- Turns and slides the double arm of a tool changer: 60 N m, 500 N, stroke 115 mm toward the arm.
- Datum: gearbox's motor end, shaft at rest; distances run toward the arm.
- Target rod: 20 mm, screwed M12 into the shaft's end at 0.
- Turret, which turns the shaft at any height: splined from 110 to 157 mm, bores of 40 mm before and 38 mm after, ends at 176.
- Lift collar: bore 42 mm, 191.5 to 223.5 mm, fixed both ways.
- Guide bush: bore 50.03 mm, 350 to 382 mm; then rod seals for 50 mm up to 400.
- Arm: bore 40 mm, 410 to 500 mm, held by a keyless clamp ring and an end screw.
- Play at 250 mm radius: 1 mm at most.
- Oil inside, coolant and chips outside.
- Our hobber feeds along the work's axis; after hardening we grind only round and flat surfaces.
- 300 a year.

Torque has to reach the arm while the shaft slides, so its inner end is an involute spline: 22 teeth, module 1.5, 163 mm long. At full stroke 42 of the turret's 47 mm are still engaged.

Shaft and spline both need a hard skin, but the teeth cannot be ground. I turn and hob 42CrMo4, nitride it and grind the round seats. The teeth are cut 0.07 mm thin for the skin's growth, and each shaft is paired with a turret to keep at most 0.05 mm: 0.05 / 16.5 × 250 = 0.76 mm at the tool.

The hob runs out into a 28.5 mm neck, just below the tooth roots. Torsion there is 16 × 60,000 / (π × 28.5³) = 13 MPa.

The collar sits between a shoulder and a nut on an M40 thread. From there the shaft is 49.96 mm across up to the arm, long enough to fill the guide bush at full stroke. The arm's seat is 39.98 mm, and both ends are tapped M12.

The model, in FreeCAD:

```python
"""Output shaft."""

import math
import FreeCAD as App
import Part
from FreeCAD import Vector

CAM_X = -160
CAM_Y = 165
STROKE = 115
PIVOT = (CAM_X - 50, CAM_Y + 100)
COLLAR_Y = PIVOT[1] - STROKE / 2
SPLINE_MODULE = 1.5
SPLINE_TEETH = 22
SPLINE_BACKLASH = 0.07
SPLINE_L = 163
SHAFT_D = 50
SHAFT_END = 500
ARM_SEAT = 40
ARM_Y = 475
HUB_L = 65
PITCHES = {4: 0.7, 5: 0.8, 6: 1, 8: 1.25, 10: 1.5, 12: 1.75}
SHAFT = [0, (SPLINE_MODULE * (SPLINE_TEETH + 2), SPLINE_L, 0), (28.5, COLLAR_Y - 30), (40, COLLAR_Y - 19, 1), (37.6, COLLAR_Y - 15.5), (41.98, COLLAR_Y + 14), (41, COLLAR_Y + 16),
         (SHAFT_D - 0.04, ARM_Y - HUB_L, 1), (ARM_SEAT - 1, ARM_Y - HUB_L + 2), (ARM_SEAT - 0.02, SHAFT_END)]


def contour(steps):
    """(radius, z) along a stepped outside, its sharp corners chamfered."""
    points, z, steps = [], steps[0], steps[1:]
    for k, (d, end, *edge) in enumerate(steps):
        drops = [(d - steps[n][0]) / 2 if 0 <= n < len(steps) else 9 for n in (k - 1, k + 1)]
        first, last = [min(edge[0] if edge else 0.5, drop) if drop > 0.45 else 0 for drop in drops]
        points += [(d / 2 - first, z), (d / 2, z + first), (d / 2, end - last), (d / 2 - last, end)]
        z = end
    return [p for k, p in enumerate(points) if k == 0 or math.dist(p, points[k - 1]) > 1e-6]


def revolved(points):
    corners = [Vector(r, 0, z) for r, z in points]
    face = Part.Face(Part.makePolygon(corners + corners[:1]))
    return face.revolve(Vector(0, 0, 0), Vector(0, 0, 1), 360)


def turned(outside):
    points = contour(outside)
    return revolved([(0, points[0][1]), *points, (0, points[-1][1])])


def tap(d, deep, start, direction):
    """The thread's cylinder and its deeper core hole, from start along direction."""
    return [Part.makeCylinder(d / 2, deep, start, direction),
            Part.makeCylinder((d - PITCHES[d]) / 2, deep + 2 * PITCHES[d], start, direction)]


def spline_flanks(tip, thinner, count):
    """So many points on each 20 degree involute flank of the spline, from its base circle to the radius tip; a tooth lies on +x."""
    pitch, angle = SPLINE_MODULE * SPLINE_TEETH / 2, math.radians(20)
    base, half = pitch * math.cos(angle), (math.pi * SPLINE_MODULE / 2 - thinner) / 2 / pitch + math.tan(angle) - angle
    rolls = [math.tan(math.acos(base / tip)) * k / (count - 1) for k in range(count)]
    flanks = []
    for k in range(SPLINE_TEETH):
        for side in (-1, 1):
            flank = []
            for t in rolls[::-side]:
                r = base * math.hypot(1, t)
                a = 2 * math.pi * k / SPLINE_TEETH + side * (half - t + math.atan(t))
                flank.append(Vector(r * math.cos(a), r * math.sin(a), 0))
            flanks.append(flank)
    return flanks


def at_radius(point, radius):
    return Vector(point).normalize() * radius


def interpolated(points):
    curve = Part.BSplineCurve()
    curve.interpolate(points)
    return curve.toShape()


def spline_face(tip, thinner):
    flanks, root = spline_flanks(tip, thinner, 7), SPLINE_MODULE * (SPLINE_TEETH / 2 - 1.25)
    edges = []
    for before, rising, falling in zip(flanks[-1:] + flanks[1::2], flanks[::2], flanks[1::2]):
        gap = [before[-1], at_radius(before[-1], root), at_radius(rising[0], root), rising[0]]
        edges += [Part.LineSegment(a, b).toShape() for a, b in zip(gap, gap[1:])]
        edges.append(interpolated(rising))
        edges.append(Part.Arc(rising[-1], at_radius(rising[-1] + falling[0], tip), falling[0]).toShape())
        edges.append(interpolated(falling))
    return Part.Face(Part.Wire(edges))


shaft = turned([0, *SHAFT[2:]])
spline = spline_face(SHAFT[1][0] / 2, SPLINE_BACKLASH).extrude(Vector(0, 0, SPLINE_L))
shaft = shaft.fuse(spline).removeSplitter()
shaft = shaft.cut(tap(12, 30, Vector(0, 0, 0), Vector(0, 0, 1)) + tap(12, 30, Vector(0, 0, SHAFT_END), Vector(0, 0, -1)))

result = shaft
Part.show(result)
```
